This lid closes the electronics base of a small drone camera and sheds its heat. Datum: centre of the base's underside, z up, y ahead.
- Seam with the lower shell at z = 10: 50 x 42 mm, corners R1.5.
- Shared lugs: M2.5 mounting screws on 43 x 48 mm, M2 closing screws on 32.5 x 46 mm.
- 1 mm dowels at (±18.9, -21.9), standing 1.5 mm above the seam.
- Board 47.4 x 39.4 mm, top at z = 14.3; screw heads to 15.1.
- Processor, 1.6 W, centred at (11, -8), top at z = 15.6, under a soft pad 8 x 8 x 1.5 mm to be squeezed by 0.35.
- Sockets under the board, reaching into the walls: HDMI 6.5 mm wide at x = -7.1 in front; USB-C 8.94 mm wide at y = -8.3 on the left; tops at z = 13.5.
- microSD card through the front at x = 5.4, z = 12.3, pressed in by a finger.
- Top below z = 24; still air at 55 °C; as light as possible; 500 a year.

The lid has to conduct heat and stay light, so I mill it from 6061 and anodise it black. The side walls are 1 mm.

Thirteen slots, 1 mm wide and 2 mm deep, leave fourteen ribs on top. Twelve of them are hollowed from inside by a 1 mm cutter, which leaves about 0.8 mm of metal above and beside each hollow and saves some 2 g. Near the processor the hollows stop short, so that heat can spread there.

A pedestal comes down to z = 16.75, which squeezes the pad to 1.15 mm. A rim 0.5 mm high keeps the pad in place.

The HDMI and USB openings are notches open to the seam, because the sockets reach into the walls and the lid must drop over them. The card gets a closed slot of 12 x 1.7 mm, with a finger scoop 0.5 mm deep so that the card can be pushed until it latches.

The part in FreeCAD (millimetres):

```python
"""Finned cover."""

import math

import FreeCAD as App
import Part
from FreeCAD import Vector

WALL = 1.0
M2_CLEAR = 2.2
M25_CLEAR = 2.7
BASE_L, BASE_W, BASE_R, SEAM, FIN_ROOT, BASE_H = 50, 42, 1.5, 10, 19.9, 21.9
BASE_CORNER = 2.1  # inside corners
FIN_PITCH, FIN_SLOT, FIN_SLOTS, FIN_L = 3.66, 1, 13, 40.2
ROOF, FIN_HOLLOW_END, FIN_HOLLOW_CLEAR = 0.8, 18.4, 2.2  # the fins are hollow, except round the processor's pedestal
LUG_TO = 12.2
LUG_OUTER = (43, 48)
LUG_OUTER_R = 2.5
LUG_INNER = (32.5, 46)
LUG_INNER_R = 2.3
LUG_BLEND = 1.05
DOWEL_X, DOWEL_Y, DOWEL_HOLE = 18.9, -21.9, 1.1
BOARD_T = 0.8
CONTROL_Z = 7.7
SPACER_L = 5
VIDEO_Z = CONTROL_Z + BOARD_T + SPACER_L
CHIP_AT = (11, -8)
CHIP_H = 1.3
PAD, PAD_T, PAD_R, PAD_SQUEEZE, PAD_PLAY, PAD_RIM, PAD_RIM_H = 8, 1.5, 1.1, 0.35, 0.4, 10.4, 0.5
PAD_Z = VIDEO_Z + BOARD_T + CHIP_H
PAD_SEAT = PAD_Z + PAD_T - PAD_SQUEEZE
HDMI_AT = (-7.1, 18.3)
HDMI_W = 6.5
USB_AT = (-21.3, -8.3)
USB_W = 8.94
CARD_AT = (5.8, 11.6)
CARD_WAY_AT = (0.4, 1.05)
CARD_SLOT = (12, 1.7)
CARD_SLOT_R = 0.8
CARD_RIDGE = 0.3
CARD_SLOT_AT = (CARD_AT[0] - CARD_WAY_AT[0], VIDEO_Z - CARD_WAY_AT[1] - CARD_RIDGE / 2)
SCOOP_R, SCOOP_DEEP, SCOOP_L = 5, 0.5, 8  # a finger presses the card in as far as the scoop's floor
PORT_PLAY = 0.3
DOWELS = [(-DOWEL_X, DOWEL_Y), (DOWEL_X, DOWEL_Y)]
FINS = [(k + 1 - FIN_SLOTS / 2) * FIN_PITCH for k in range(FIN_SLOTS - 1)]
PEDESTAL_CLEAR = PAD_RIM / 2 + FIN_HOLLOW_CLEAR
FIN_HOLLOWS = [(x, CHIP_AT[1] + PEDESTAL_CLEAR if abs(x - CHIP_AT[0]) < PEDESTAL_CLEAR else FIN_SLOT / 2 - FIN_HOLLOW_END, FIN_HOLLOW_END - FIN_SLOT / 2) for x in FINS]


def rounded_box(length, width, radius, bottom, top, at=(0, 0)):
    """A box centred on a point, with its upright edges rounded."""
    height = top - bottom
    box = Part.makeBox(length, width, height, Vector(at[0] - length / 2, at[1] - width / 2, bottom))
    return box.makeFillet(radius, [e for e in box.Edges if e.BoundBox.ZLength > height / 2])


def towards(centre, point, distance):
    """The point at a distance from the centre, on the way to another point."""
    way = point - centre
    return centre + way * (distance / way.Length)


def line(start, end):
    return Part.LineSegment(start, end).toShape()


def arc(centre, start, end):
    """The shorter arc from start to end."""
    middle = towards(centre, (start + end) * 0.5, (start - centre).Length)
    return Part.Arc(start, middle, end).toShape()


def lug_outline():
    """A quarter of the base with its twin lug."""
    inner = Vector(LUG_INNER[0] / 2, LUG_INNER[1] / 2, SEAM)
    outer = Vector(LUG_OUTER[0] / 2, LUG_OUTER[1] / 2, SEAM)
    corner = Vector(BASE_L / 2 - BASE_R, BASE_W / 2 - BASE_R, SEAM)
    inner_x, outer_x = inner.x - LUG_INNER_R, outer.x + LUG_OUTER_R

    # centres of the blends: base to inner lug, inner to outer lug, outer lug to the base's corner
    blend_1 = Vector(inner_x - LUG_BLEND, BASE_W / 2 + LUG_BLEND, SEAM)
    reach_in, reach_out = LUG_INNER_R + LUG_BLEND, LUG_OUTER_R + LUG_BLEND
    apart = (outer - inner).Length
    u = (outer - inner) * (1 / apart)
    along = (apart**2 + reach_in**2 - reach_out**2) / (2 * apart)
    blend_2 = inner + u * along + Vector(-u.y, u.x, 0) * math.sqrt(reach_in**2 - along**2)
    dx = outer_x + LUG_BLEND - corner.x
    blend_3 = corner + Vector(dx, math.sqrt((BASE_R + LUG_BLEND) ** 2 - dx**2), 0)

    p = [
        Vector(0, 0, SEAM),
        Vector(0, BASE_W / 2, SEAM),
        Vector(blend_1.x, BASE_W / 2, SEAM),
        Vector(inner_x, blend_1.y, SEAM),
        Vector(inner_x, inner.y, SEAM),
        towards(inner, blend_2, LUG_INNER_R),
        towards(outer, blend_2, LUG_OUTER_R),
        Vector(outer_x, outer.y, SEAM),
        Vector(outer_x, blend_3.y, SEAM),
        towards(corner, blend_3, BASE_R),
        Vector(BASE_L / 2, corner.y, SEAM),
        Vector(BASE_L / 2, 0, SEAM),
    ]
    return Part.Face(Part.Wire([
        line(p[0], p[1]),
        line(p[1], p[2]),
        arc(blend_1, p[2], p[3]),
        line(p[3], p[4]),
        arc(inner, p[4], p[5]),
        arc(blend_2, p[5], p[6]),
        arc(outer, p[6], p[7]),
        line(p[7], p[8]),
        arc(blend_3, p[8], p[9]),
        arc(corner, p[9], p[10]),
        line(p[10], p[11]),
        line(p[11], p[0]),
    ]))


def fin_hollow(x, start, end, bottom, height):
    """An upright slot along y, from one end's centre to the other's."""
    r = FIN_SLOT / 2
    a, b = Vector(x + r, start, bottom), Vector(x + r, end, bottom)
    c, d = Vector(x - r, end, bottom), Vector(x - r, start, bottom)
    outline = Part.Wire([
        line(a, b),
        Part.Arc(b, Vector(x, end + r, bottom), c).toShape(),
        line(c, d),
        Part.Arc(d, Vector(x, start - r, bottom), a).toShape(),
    ])
    return Part.Face(outline).extrude(Vector(0, 0, height))


ceiling, scoop = FIN_ROOT - ROOF, BASE_W / 2 - SCOOP_DEEP + SCOOP_R

cover = rounded_box(BASE_L, BASE_W, BASE_R, SEAM, FIN_ROOT)

lug = lug_outline().extrude(Vector(0, 0, LUG_TO - SEAM))
lug_2 = lug.mirror(Vector(0, 0, 0), Vector(1, 0, 0))
lugs = [lug, lug_2] + [s.mirror(Vector(0, 0, 0), Vector(0, 1, 0)) for s in (lug, lug_2)]

fins = rounded_box(BASE_L, FIN_L, BASE_R, FIN_ROOT, BASE_H)
for k in range(FIN_SLOTS):
    x = (k - (FIN_SLOTS - 1) / 2) * FIN_PITCH
    fins = fins.cut(Part.makeBox(FIN_SLOT, BASE_W, BASE_H - FIN_ROOT, Vector(x - FIN_SLOT / 2, -BASE_W / 2, FIN_ROOT)))

cover = cover.multiFuse(lugs + fins.Solids).removeSplitter()
cover = cover.cut(rounded_box(BASE_L - 2 * WALL, BASE_W - 2 * WALL, BASE_CORNER, SEAM, ceiling))
for x, start, end in FIN_HOLLOWS:
    cover = cover.cut(fin_hollow(x, start, end, ceiling, BASE_H - FIN_ROOT))

# takes the video processor's heat
pedestal = rounded_box(PAD_RIM, PAD_RIM, BASE_CORNER, PAD_SEAT - PAD_RIM_H, ceiling, CHIP_AT)
cover = cover.fuse(pedestal).removeSplitter()
cover = cover.cut(rounded_box(PAD + PAD_PLAY, PAD + PAD_PLAY, PAD_R, PAD_SEAT - PAD_RIM_H, PAD_SEAT, CHIP_AT))

holes = [(x, y, DOWEL_HOLE / 2) for x, y in DOWELS]
for (length, width), radius in ((LUG_OUTER, M25_CLEAR / 2), (LUG_INNER, M2_CLEAR / 2)):
    holes += [(i * length / 2, j * width / 2, radius) for i in (-1, 1) for j in (-1, 1)]
for x, y, radius in holes:
    cover = cover.cut(Part.makeCylinder(radius, LUG_TO - SEAM, Vector(x, y, SEAM)))

port_bottom = VIDEO_Z + PORT_PLAY - SEAM
hdmi_w = HDMI_W + 2 * PORT_PLAY
cover = cover.cut(Part.makeBox(hdmi_w, 4 * WALL, SEAM, Vector(HDMI_AT[0] - hdmi_w / 2, BASE_W / 2 - 2 * WALL, port_bottom)))
usb_w = USB_W + 2 * PORT_PLAY
cover = cover.cut(Part.makeBox(4 * WALL, usb_w, SEAM, Vector(-BASE_L / 2 - 2 * WALL, USB_AT[1] - usb_w / 2, port_bottom)))

card_slot = rounded_box(CARD_SLOT[0], CARD_SLOT[1], CARD_SLOT_R, 0, 2 * WALL)
card_slot.rotate(Vector(0, 0, 0), Vector(1, 0, 0), 90)
card_slot.translate(Vector(CARD_SLOT_AT[0], BASE_W / 2, CARD_SLOT_AT[1]))
cover = cover.cut(card_slot)

left = Vector(CARD_SLOT_AT[0] - SCOOP_L / 2, scoop, CARD_SLOT_AT[1])
right = Vector(CARD_SLOT_AT[0] + SCOOP_L / 2, scoop, CARD_SLOT_AT[1])
left_end, right_end = left - Vector(SCOOP_R, 0, 0), right + Vector(SCOOP_R, 0, 0)
left_top, right_top = left + Vector(0, SCOOP_R, 0), right + Vector(0, SCOOP_R, 0)
scoop_profile = Part.Face(Part.Wire([
    line(left_end, right_end),
    arc(right, right_end, right_top),
    line(right_top, left_top),
    arc(left, left_top, left_end),
]))
cover = cover.cut(scoop_profile.revolve(Vector(0, scoop, CARD_SLOT_AT[1]), Vector(1, 0, 0), 360))

result = cover
Part.show(result)
```
